At the top of a robot's mast, this housing holds eight small cameras and carries the pan-tilt head. Heights are from its lower face. It stands on a neck 174 mm across with a 130 mm centring bore and four M6 threads on a 144 mm circle, turned 22.5° from straight ahead. The cameras look out level at 38 mm, every 45° from straight ahead. Each has an M24 barrel and a 45° cone seat 27 mm across. At 142 mm it ends flush with a 172 mm square, 8 mm thick plate under the head, ringed by a 2 mm seal and held by M6 screws from below at ±78 mm. The head weighs up to 150 N and may be pushed sideways with 250 N, 279 mm above the top. Outdoors; 200 a year.

The shape runs from a round foot to a square top and is hollow, with closed corners. Milling it from solid would waste most of the block, so it is investment cast in A356. Seats and holes are machined afterwards and the whole is powder-coated, except for the pilot, the foot's face and the screw seats. These are masked, because 0.06 to 0.1 mm of powder would take up the pilot's 0.1 mm of play a side in the neck, and are set in sealant at assembly.

The ring's wall is 8 mm. Each 24.5 mm port is countersunk to 34 mm, which seats the camera's cone, sets the lens back from knocks and leaves a 90° view. About 3 mm of plain hole remains behind the cone.

A 129.8 mm pilot centres the foot, and the four screws pass through an 8 mm floor between the ports. The sideways push gives 250 N × 421 mm = 105 N m there, or about 0.7 kN on the worst screw.

Above the ports the wall flares to a 188 mm square. Its 6 mm rim surrounds plate and seal. In the corners, 18 mm wells let the head's screws in from below, under 8 mm thick seats.

The part in build123d (millimetres):

```python
"""Camera ring. z counts from the floor: the ring's lower face lies at z = 890. Straight ahead is -y."""

import math
from collections import namedtuple
from build123d import *

SIDES = (1, -1)  # left, right
PZ = (0, 0, 1)
NZ = (0, 0, -1)
Drilling = namedtuple("Drilling", "at along d depth kind sink", defaults=("plain", 0))
PITCH = {3: 0.5, 4: 0.7, 5: 0.8, 6: 1, 6.35: 1.27, 8: 1.25, 10: 1.5, 12: 1.75, 16: 1.5, 20: 1.5, 22: 1.5, 24: 1, 30: 1.5, 32: 1.5, 36: 1.5}
RING_Z = 890
RING_D = 174
PORT_Z = 928
PORTS = 8
FLARE_Z, FLANGE_Z, FLANGE_W, FLANGE_T, FLANGE_BOLT = (968, 1004), 1032, 188, 8, 78
FLANGE_RIM, EDGE_BREAK = [(FLANGE_W / 2, 8), (FLANGE_W / 2 - 6, 5)], 0.5  # half width and corner radius, outside and inside; the chamfer on the ring's cut edges


def rod(d, a, b, mode=Mode.ADD):
    way = Vector(b) - Vector(a)
    add(Solid.make_cylinder(d / 2, way.length, Plane(Vector(a), z_dir=way)), mode=mode)


def bore(d, a, b):
    rod(d, a, b, Mode.SUBTRACT)


def block(x0, x1, y0, y1, z0, z1, r=0, about=Axis.Z, mode=Mode.ADD):
    box = Solid.make_box(x1 - x0, y1 - y0, z1 - z0, Plane((x0, y0, z0)))
    add(box.fillet(r, box.edges().filter_by(about)) if r else box, mode=mode)


def outline(corners, r=0):
    """A flat face through corners (x, y) or (x, y, radius)."""
    turn = sum(a[0] * b[1] - b[0] * a[1] for a, b in zip(corners, [*corners[1:], corners[0]]))
    face = Face(Wire.make_polygon([c[:2] for c in (corners if turn > 0 else corners[::-1])]))
    for c in corners:
        if radius := c[2] if len(c) > 2 else r:
            face = face.fillet_2d(radius, [face.vertices().sort_by_distance((c[0], c[1], 0))[0]])
    return face


def bolt_circle(r, count, start=0):
    return [(r * math.cos(a), r * math.sin(a)) for a in (math.radians(start + 360 * k / count) for k in range(count))]


def core_drill(h):
    """Diameter and depth of the drill that starts a hole."""
    if "tap" in h.kind:
        return round(h.d - PITCH[h.d] + 0.01, 1), h.depth + 2 * PITCH[h.d]
    return (h.d - 0.3, h.depth) if h.kind == "ream" else (h.d, h.depth)


def drilled(holes):
    cuts = []
    for h in holes:
        mouth, (core, deep) = Plane(Vector(h.at), z_dir=Vector(h.along)), core_drill(h)
        side = [(h.sink / 2, 0), (h.d / 2, (h.sink - h.d) / 2)] if h.sink else [(h.d / 2, 0)]
        floor = [(core / 2, h.depth), (core / 2, deep), (0, deep + 0.3 * core)] if h.kind == "tap" else [(0, h.depth + 0.3 * h.d * (h.kind == "blind"))]
        cuts.append(mouth.location * Solid.revolve(Plane.XZ * outline([(0, 0), *side, (h.d / 2, h.depth), *floor]), 360, Axis.Z))
    add(cuts, mode=Mode.SUBTRACT)


RING_BOLTS = bolt_circle(72, 4, 22.5)
FLANGE_BOLTS = [(a * FLANGE_BOLT, b * FLANGE_BOLT) for a in SIDES for b in SIDES]
RING_PILOT = 129.8
RING_HOLES = [*(Drilling((x * (RING_D + 1) / 2, y * (RING_D + 1) / 2, PORT_Z), (-x, -y, 0), 24.5, 11, sink=35) for x, y in bolt_circle(1, PORTS)),
              *(Drilling((x, y, RING_Z + 8), NZ, 6.6, 9) for x, y in RING_BOLTS), *(Drilling((x, y, FLANGE_Z - FLANGE_T), NZ, 6.6, 12) for x, y in FLANGE_BOLTS)]


def flare_section(radius, half, corner, blend, z):
    """An outline between a circle (blend 0) and a square with round corners (blend 1)."""
    tip = half - corner * (1 - math.sqrt(0.5))
    square = [(half, corner - half), (half, 0), (half, half - corner), (tip, tip), (half - corner, half)]
    points = [Vector(p).normalized() * radius * (1 - blend) + Vector(p) * blend + Vector(0, 0, z) for p in square]
    side = Edge.make_line(points[0], points[2]) if blend == 1 else Edge.make_three_point_arc(*points[:3])
    return Wire([e.rotate(Axis.Z, a) for a in (0, 90, 180, 270) for e in (side, Edge.make_three_point_arc(*points[2:]))])


def flare(radius, half, corner, bottom, lift):
    low, high = (z + lift for z in FLARE_Z)
    sections = [flare_section(radius + out, half, corner, b, z) for out, b, z in ((-0.5, 0, low), (1, 0.04, low + 7), (2, 0.15, low + 13), (0, 1, high))]
    with BuildPart() as body:
        add(Solid.make_loft(sections, ruled=True))
        rod(2 * radius, (0, 0, bottom), (0, 0, low + 10))
        extrude(Face(sections[-1]), FLANGE_Z - high, dir=PZ)
    return body.part


def ring_outside(stock=0):
    with BuildPart() as body:
        add(flare(RING_D / 2, *FLANGE_RIM[0], RING_Z - stock, 0))
        rod(RING_PILOT + 2 * stock, (0, 0, RING_Z), (0, 0, RING_Z - 4))  # pilot
        for x, y in FLANGE_BOLTS:
            bore(18, (x, y, RING_Z), (x, y, FLANGE_Z - FLANGE_T - 8))
    return body.part


def ring_inside():
    with BuildPart() as room:
        add(flare(RING_D / 2 - 8, *FLANGE_RIM[1], RING_Z + 8, 4))
        fillet(room.edges().sort_by(Axis.Z)[0], 1.5)
        rod(116, (0, 0, RING_Z - 4), (0, 0, RING_Z + 8))
        for x, y in FLANGE_BOLTS:
            cx, cy = x + math.copysign(6, x), y + math.copysign(6, y)
            block(cx - 20, cx + 20, cy - 20, cy + 20, FLARE_Z[0], FLANGE_Z - FLANGE_T, 14, mode=Mode.SUBTRACT)
    return room.part


with BuildPart() as piece:
    add(ring_outside())
    add(ring_inside(), mode=Mode.SUBTRACT)
    foot = piece.faces().filter_by(Plane.XY).sort_by_distance((RING_D / 2, 0, RING_Z))[0]
    chamfer([*piece.edges().group_by(Axis.Z)[-1], *foot.outer_wire().edges()], EDGE_BREAK)
    drilled(RING_HOLES)

result = piece.part
```
